The goods bay of a hotel delivery robot is shut by a door that turns about the robot's upright axis and goes away behind the outer cover.
- Datum: that axis at floor level; the shut door faces -y.
- The doorway's side edges lie at y = -155. They are 39° from the middle at 582 mm height and 44.5° at 878.
- The door must stay inside a cone of radius 198.5 at height 556 and 216 at 878. The bay's liner, inside it, reaches radius 191 at 590 and 204 at its top, 853. On the +x side, to which the door turns, it is cut back to radius 186 or less from 815 up, so that the door's fixing can pass.
- A wall of radius 171.5 closes the space above the bay; the ceiling over the door is at 904.
- It hangs from a steel flange 84 wide, with its outer face at y = -192 and screws at x = ±30, heights 834 and 858.
- Its foot runs in a groove between radii 191.7 and 196.7, with its floor at 553.
- Travel 95°, after which the doorway is clear. A hand may stop it with 13 N.
- Visible, wiped daily; 3,000 a year.

Anything that turns inside a cone should be part of a cone. The door is a 3 mm ABS shell, radius 195.5 at its foot and 213 at its eave, which leaves 3 mm to the doorway's edges.

It spans 98°. Shut, it reaches 4.5° past each edge at the top, about 17 mm, and more lower down. After 95° of travel its trailing edge is some 5 mm behind the frame.

The top turns inward to radius 174, just short of the inner wall. That covers the gap over the bay and stiffens the upper edge. Both bends have 8 mm radii outside.

The foot has 0.8 mm of play inside and 1.2 mm outside in the groove, so a push low on the door ends there and hardly bends the hanger.

Four 7.4 mm bosses end flat at y = -192 for thread-forming screws from inside, so none show. An arc well under 180° draws straight out of a simple injection mould. A shallow groove crosses the face at 600.

CAD program (CadQuery, mm):

```python
"""Door."""

import math
import cadquery as cq

SIDES = (-1, 1)  # left, right


def tan(angle):
    return math.tan(math.radians(angle))


def corners(across, along, at=(0, 0)):
    return [(at[0] + i * across / 2, at[1] + j * along / 2) for j in SIDES for i in SIDES]


PILOT = 2.8
BOSS_D = 7.4
WALL, DRAFT = 3, 1
DOOR_BLEND = 8
DOOR_Z, DOOR_FOOT_R, DOOR_EAVE, DOOR_BROW, DOOR_CROWN = 556, 195.5, (213, 878), (198, 893), (174, 895)  # r, z
DOOR_ARC = 98
DOOR_LINE_Z, DOOR_LINE_W, DOOR_LINE_DEEP = 600, 2.4, 0.7  # groove across the door, over the sill
DOOR_BOSSES = corners(60, 24, (0, 846))
HANGER_Y = -192


def door_r(z):
    return DOOR_FOOT_R + (DOOR_EAVE[0] - DOOR_FOOT_R) * (z - DOOR_Z) / (DOOR_EAVE[1] - DOOR_Z)


def turned(points):
    """The outline (r, z) turned about z."""
    return cq.Workplane("XZ").polyline(points).close().revolve(360, (0, 0), (0, 1))


def peg(d, length, at, draft=DRAFT / 2):
    """A boss or core pin toward -y: d across at its start, wider by its draft toward its end (narrower if the draft is negative)."""
    cone = cq.Solid.makeCone(d / 2, d / 2 + length * tan(draft), length, cq.Vector(*at), cq.Vector(0, -1, 0))
    return cq.Workplane(obj=cone)


def door_section(inset):
    """The door's line (r, z) from its foot to its crown."""
    return [
        (DOOR_FOOT_R - inset, DOOR_Z),
        (DOOR_EAVE[0] - inset, DOOR_EAVE[1] - 0.4 * inset),
        (DOOR_BROW[0] - 0.45 * inset, DOOR_BROW[1] - inset),
        (DOOR_CROWN[0], DOOR_CROWN[1] - inset),
    ]


def door_body(inset):
    line = door_section(inset)
    return turned([(0, DOOR_Z), *line, (0, line[-1][1])])


def make_door():
    outline = [*door_section(0), *door_section(WALL)[::-1]]
    section = cq.Sketch().polygon([*outline, outline[0]])
    for inset in (0, WALL):
        for r, z in door_section(inset)[1:3]:
            section = section.reset().vertices(cq.selectors.NearestToPointSelector((r, z, 0))).fillet(DOOR_BLEND - inset)
    section = section.reset()

    door = (
        cq.Workplane("XZ")
        .placeSketch(section)
        .revolve(DOOR_ARC, (0, 0), (0, 1))
        .rotate((0, 0, 0), (0, 0, 1), -90 - DOOR_ARC / 2)
    )
    door = door.cut(
        turned([(door_r(DOOR_LINE_Z) + out * DOOR_LINE_DEEP, DOOR_LINE_Z + up * DOOR_LINE_W) for out, up in ((-1, 0), (1, -1), (1, 1))])
    )
    for x, z in DOOR_BOSSES:
        seat = (x, HANGER_Y, z)
        door = door.union(peg(BOSS_D, 25, seat).intersect(door_body(WALL / 2)))
        door = door.cut(peg(PILOT, 13.5, seat, -0.25))
    return door


result = make_door()
```
